Behind a downward-looking radar antenna for 1 to 5 GHz, a copper-lined dome would ring after each pulse, and this part has to damp it. The antenna is a 96 mm disc held by two tapered posts 30 mm apart, 6.6 mm thick at the antenna and 8 mm thick 19 mm above it; at that height the dome is 98 mm wide inside, and it widens downward. A balun and plug stand at the antenna's centre, a thin lead comes down 21 mm from the centre, square to the line of posts, and some slack of that lead must be stowed above; 200 a year, in a vibrating aircraft.

Carbon-loaded foam absorbs the waves that leave the antenna's back and weighs little. Sheet 18 mm thick, laser-cut, needs no tool. The disc is 96 mm across, as wide as the antenna, and clears the dome by about 1 mm all round.

One slot, 6.5 mm wide, spans both posts. They are thicker than that along the foam's whole depth, so the foam grips them and needs no screws or glue. It is pushed up until it stands 1 mm off the antenna, and the lead's slack stays above it.

A second slot, 15 x 34 mm, crosses the first and reaches 26.5 mm to one side, which frees the balun, the plug and the descending lead.

At 5 GHz the foam is 0.3 of a wavelength thick, at 1 GHz only 0.06. Damping will be weakest at the low end and has to be measured.

The model, in build123d:

```python
"""Antenna absorber. Carbon-loaded foam between antenna and dome, which stops the cavity from ringing. It grips the carrier's posts."""

from build123d import *

CARRIER_POST_X = 15
ANTENNA_D = 96
ABSORBER_T = 18
ABSORBER_HOLE = 6.5
ABSORBER_SLOT = (15, 34)
CUT = Mode.SUBTRACT

width, length = ABSORBER_SLOT
with BuildPart() as absorber:
    with BuildSketch():
        Circle(ANTENNA_D / 2)
        SlotCenterToCenter(2 * CARRIER_POST_X, ABSORBER_HOLE, mode=CUT)
        with Locations((0, (length - width) / 2)):  # for balun, plug and lead
            SlotOverall(length, width, rotation=90, mode=CUT)
    extrude(amount=ABSORBER_T)

result = absorber.part
```
